A soft foam body needs a hard anchor for the M4 screw that keeps each removable wing panel from sliding off. The screw comes from below, 15 mm inside the joint face, through a tongue 28 mm wide and 3 mm thick that slides in directly under this piece and pushes up on it with 15 N in flight; the thread is in a tee nut with a barrel 5.5 mm across and 5 mm long and a flange 15 mm across, pressed in from above. There is 15 mm of height over the tongue, an equipment bay begins 34 mm in from the joint face, the panel pulls outward with about 7 N at 6 g, and the shop will need 2,000 a year.

Birch plywood takes a pressed-in tee nut and bonds to the foam round it. The plate is laser cut, 22 × 40 mm, and 6 mm thick so that the 5 mm barrel stays inside it and can't foul the tongue sliding past below.

Tightening the screw squeezes tongue and plate together between its head and the nut's flange, so the clamping force never reaches the glue in the foam. The tongue's 15 N spreads over the plate's 880 mm² at 0.02 MPa.

The hole is 5.4 mm, 0.1 mm under the barrel, for a press fit. At 22 mm wide the plate stays clear of both the joint face and the equipment bay.

Its outer edge, 4 mm inside the joint face, is the first hard corner that a tongue arriving high would hit. That lower edge is bevelled 1.5 mm high at 30° and guides the tongue down.

The part in build123d (millimetres):

```python
"""Nut plate. The screw's axis is at x = 0, y = 0; the tongue slides under z = 0, and the joint face lies at x = 15."""

import math
from functools import cache
from build123d import *

NUT_PLY = 6
NUT_BEVEL = 1.5
LEAD_IN = 30
NUT_PLATE = (22, 40)
TEE_BARREL = (5.5, 5)


def lead_in(x, z, inward, height):
    """What a bevel takes from the edge along y at (x, z). inward: the signs of the ways into the wood."""
    along_x, along_z = inward
    with BuildPart() as wedge:
        with BuildSketch(Plane.XZ):
            Polygon((x, z), (x + along_x * height / math.tan(math.radians(LEAD_IN)), z), (x, z + along_z * height), align=None)
        extrude(amount=50, both=True)
    return wedge.part


@cache
def nut_plate_blank():
    with BuildPart() as plate:
        with BuildSketch():
            RectangleRounded(*NUT_PLATE, 3)
            Circle(TEE_BARREL[0] / 2 - 0.05, mode=Mode.SUBTRACT)
        extrude(amount=NUT_PLY)
    return plate.part


@cache
def make_nut_plate():
    """Its lower outer edge is bevelled for the tongue."""
    with BuildPart() as plate:
        add(nut_plate_blank())
        add(lead_in(NUT_PLATE[0] / 2, 0, (-1, 1), NUT_BEVEL), mode=Mode.SUBTRACT)
    return plate.part


result = make_nut_plate()
```
